This lid shuts the underside of a small servo. Heights are from the servo's underside, positions from its middle.

- Meets the middle case at z 2.0: outline 40.4 x 20, wall 1.1.
- Four 2 mm screws at x ±17.6, y ±7.5, heads 3.3 across and 0.8 high, pull it up. Nothing may stand below z 0.
- Holds a circuit board up against ledges: board underside z 8.2, bearing points at x -12 and -3.5, y ±8.2.
- A soft strain relief leaves at the -x end, centred on z 2.2. Its neck is 5.2 x 2.7 and must be squeezed to 2.4 high; its lug inside the wall is 7 wide, 1.2 long, and reaches down to z 1.0.
- Motor tags come down to z 2.5.
- Dust, no water. 50,000 a year.

With only 2 mm between the underside and the seam, this is a shallow tray with a 1 mm floor, moulded in PBT-GF30, which is stiff enough to stay flat under four screws.

The underside is cut back at the corners, so the screw heads seat at z 1.2 and end at 0.4, clear of whatever the servo stands on. That leaves 0.8 mm of plastic under each head.

Four posts, 2 x 1.2 mm and 7.2 high, rise from the floor to the board and hold it against its ledges, so the board needs no screws.

Lips 0.8 mm high enter the case with 0.1 mm of play. They locate the lid and make a longer path for dust. They stop short of the screw posts. The notch at the lead's end forms the lower part of the opening that squeezes the strain relief as the screws close the lid.

CAD program (CadQuery, mm):

```python
"""Bottom cover."""

from math import radians, tan
import cadquery as cq

CASE_L, CASE_W, CASE_R = 40.4, 20, 1.4  # at the lower seam; the walls lean in from there
DRAFT = 0.5
WALL, INSIDE_R = 1.1, 0.4
LOWER_SEAM = 2
SEAM_BREAK = 0.1
LIP_T, LIP_H, LIP_PLAY = 0.8, 0.8, 0.1
LEAD_IN = 0.3
SCREW_X, SCREW_Y, POST_R = 17.6, 7.5, 2
SCREW_HEAD_D = 3.3
SCREW_HOLE = 2.15
SCREWS = [(i * SCREW_X, j * SCREW_Y) for i in (-1, 1) for j in (-1, 1)]
DIMPLE_D = 2.6
DIMPLE_DEPTH = 0.3
DIMPLE_PIP = 0.9
EDGE_R = 0.2
FLOOR, FOOT_LEAN, SCREW_SEAT = 1, 30, 1.2
END_PLAY = 0.05
GEAR_GAP = 0.2  # extra width of the room for the strain relief's lug
BOARD_Z = 8.2
BOARD_RESTS = [(x, j * 8.2) for x in (-12, -3.5) for j in (-1, 1)]
REST_L, REST_W = 2, 1.2
LEAD_Z = 2.2
SNOUT_W = 7
SNOUT_H = 3.8
NOTCH_W = 5.2
NOTCH_H = 2.4
LUG_L = 1.2


def level(z):
    return cq.Workplane("XY", origin=(0, 0, z))


def outline(z, inset, posts):
    """The case's outline at a height; posts: the radius left standing round each case screw."""
    x, y = CASE_L / 2 - inset, CASE_W / 2 - inset
    px, py = SCREW_X - posts, SCREW_Y - posts
    return (
        level(z)
        .moveTo(x, -py)
        .lineTo(x, py)
        .lineTo(SCREW_X, py)
        .tangentArcPoint((px, SCREW_Y), relative=False)
        .lineTo(px, y)
        .lineTo(-px, y)
        .lineTo(-px, SCREW_Y)
        .tangentArcPoint((-SCREW_X, py), relative=False)
        .lineTo(-x, py)
        .lineTo(-x, -py)
        .lineTo(-SCREW_X, -py)
        .tangentArcPoint((-px, -SCREW_Y), relative=False)
        .lineTo(-px, -y)
        .lineTo(px, -y)
        .lineTo(px, -SCREW_Y)
        .tangentArcPoint((SCREW_X, -py), relative=False)
        .close()
    )


def lips(z, height, play=0):
    """Four lips on a seam that locate the next moulding between its screw posts."""
    outer = WALL + play
    inner = outer + LIP_T + height * tan(radians(DRAFT))
    post = 2 * (POST_R + LIP_T)
    return (
        level(z)
        .rect(CASE_L - 2 * outer, CASE_W - 2 * outer)
        .extrude(height, taper=DRAFT)
        .cut(level(z).pushPoints(SCREWS).rect(post, post).extrude(height))
        .faces(">Z")
        .edges("<X or >X or <Y or >Y")
        .chamfer(LEAD_IN)
        .cut(level(z).rect(CASE_L - 2 * inner, CASE_W - 2 * inner).extrude(height))
    )


cover = (
    level(FLOOR)
    .rect(CASE_L, CASE_W)
    .extrude(LOWER_SEAM - FLOOR)
    .edges("|Z")
    .fillet(CASE_R)
    .faces(">Z")
    .edges()
    .chamfer(SEAM_BREAK)
    .faces("<Z")
    .edges()
    .fillet(EDGE_R)
)

# the underside, relieved at the corners for the screw heads
cover = cover.union(outline(FLOOR, EDGE_R, POST_R).extrude(-FLOOR, taper=FOOT_LEAN))

hollow = (
    outline(LOWER_SEAM, WALL + LIP_PLAY + LIP_T, POST_R + LIP_T)
    .extrude(FLOOR - LOWER_SEAM, taper=DRAFT)
    .faces("<Z")
    .edges()
    .fillet(INSIDE_R)
)
cover = cover.cut(hollow).union(lips(LOWER_SEAM, LIP_H, LIP_PLAY))

# a shallow round recess in the underside, with a pip in its middle
cover = cover.cut(level(0).circle(DIMPLE_D / 2).circle(DIMPLE_PIP / 2).extrude(DIMPLE_DEPTH))

# posts that hold the board on its ledges
cover = cover.union(
    level(FLOOR).pushPoints(BOARD_RESTS).rect(REST_L, REST_W).extrude(BOARD_Z - FLOOR, taper=DRAFT)
)

# notch for the strain relief, and room for its lug
cover = cover.cut(
    cq.Workplane("YZ", origin=(-CASE_L / 2 - WALL, 0, LEAD_Z)).rect(NOTCH_W, NOTCH_H).extrude(3 * WALL)
)
cover = cover.cut(
    cq.Workplane("XY", origin=(WALL - CASE_L / 2, 0, FLOOR)).box(
        2 * LUG_L, SNOUT_W + GEAR_GAP, SNOUT_H, centered=(False, True, False)
    )
)

# screw holes, from below
underside = cq.Workplane(cq.Plane(origin=(0, 0, FLOOR), xDir=(1, 0, 0), normal=(0, 0, -1)))
cover = (
    cover.copyWorkplane(underside)
    .pushPoints(SCREWS)
    .cboreHole(SCREW_HOLE, SCREW_HEAD_D + END_PLAY * 4, SCREW_SEAT - FLOOR, LOWER_SEAM)
)

result = cover
```
